At each end of an air slide the carriage is slowed by a small absorber and must then come to rest on this part, steel on steel, with 90 N of air force holding it there. The absorber's nose ends in a 5 mm pilot, with 4.5 mm of M6x0.75 thread that starts 1.7 mm behind the tip. The absorber's thicker M8 body begins 7.2 mm behind the tip. Its 2.5 mm rod stands 10.5 out of the nose and can go in by 8; the last 1 mm must stay unused.

From the landing plane back to the end cap there are 14 mm, of which a lock nut takes 3. The carriage's steel face covers the absorber's axis and ends 3 mm to one side of it. Next to it, from 3.5 mm outward, is a plastic cover with 1 mm corner chamfers, which must not be hit. The fitter needs a grip for a spanner or socket. 3,000 a year.

Seven of the rod's 8 mm may be used, so the landing face must stand 10.5 - 7 = 3.5 mm ahead of the absorber's nose. That fixes the solid end of the sleeve. It screws home until the nose butts against this end, so the stop force goes into the nose and the short thread only holds the sleeve on.

It is turned from 420 bar and hardened, because the carriage lands on it in every cycle. The landing face is a ring 7 across with a 5.5 recess. About 13.5 mm² of it meets the steel, so 90 N is about 7 MPa. A 30° bevel from that ring out to the full 9 mm keeps the rim away from the plastic cover.

A 3 mm hole clears the rod by 0.25 all round. The front 6 mm is milled to a hexagon 8 across flats. At 10.5 long, the sleeve leaves 0.5 mm to the lock nut. It is 10.5 - 3.5 = 7 mm deep, so its mouth stays 0.2 mm off the M8 body when the nose butts.

The part in build123d (millimetres):

```python
"""Stop sleeve. Screwed home on the absorber's nose; the carriage lands on its rim before the absorber or the piston bottoms."""

import math
from build123d import *

edge_break = 0.3
absorber_pitch = 1
nose_d = 6
nose_pitch = 0.75
sleeve_d, sleeve_l, sleeve_af, sleeve_hex_l = 9, 10.5, 8, 6
stop_face_d, stop_recess_d, stop_recess_depth = 7, 5.5, 1.2
anvil_l, sleeve_hole, sleeve_thread_l = 3.5, 3, 5.6
THREAD = {2: (0.4, 1.6), 2.5: (0.45, 2.05), 3: (0.5, 2.5), 4: (0.7, 3.3), 5: (0.8, 4.2), 6: (nose_pitch, 5.2), 8: (absorber_pitch, 7)}
DOWN = (Align.CENTER, Align.CENTER, Align.MAX)


def tan(degrees):
    return math.tan(math.radians(degrees))


def facing(at, normal):
    return Plane(origin=at, z_dir=normal).location


def sink(d, depth, lead_in=0):
    """A round hole at each active location."""
    Cylinder(d / 2, depth, align=DOWN, mode=Mode.SUBTRACT)
    if lead_in:
        Cone(d / 2, d / 2 + lead_in, lead_in, align=DOWN, mode=Mode.SUBTRACT)


def drill_depth(d, length):
    """How deep the core hole under a blind thread goes."""
    return round(length + 1.6 * THREAD[d][0] + 0.05, 1)


def tapped(d, length, depth=None):
    """A blind thread and its core hole at each active location."""
    sink(d, length)
    sink(THREAD[d][1], depth or drill_depth(d, length))


def turned(profile):
    """A round piece from its half section, (radius, z)."""
    with BuildPart() as piece:
        with BuildSketch(Plane.XZ):
            Polygon(*profile, align=None)
        revolve(axis=Axis.Z)
    return piece.part


def sleeve_outside():
    """The stop sleeve's outline from its stop face, on z = 0, to its mouth."""
    r, face = sleeve_d / 2, stop_face_d / 2
    return [(face, 0), (r, (r - face) * tan(30)), (r, sleeve_l - edge_break), (r - edge_break, sleeve_l)]


with BuildPart() as sleeve:
    add(turned([(0, 0), *sleeve_outside(), (0, sleeve_l)]))
    with BuildSketch():
        Circle(sleeve_d)
        RegularPolygon(sleeve_af / 2, 6, major_radius=False, mode=Mode.SUBTRACT)
    extrude(amount=sleeve_hex_l, mode=Mode.SUBTRACT)
    with Locations((0, 0, sleeve_l)):
        tapped(nose_d, sleeve_thread_l, sleeve_l - anvil_l)
        sink(sleeve_hole, sleeve_l)
    with Locations(facing((0, 0, 0), (0, 0, -1))):
        sink(stop_recess_d, stop_recess_depth)

result = sleeve.part
```
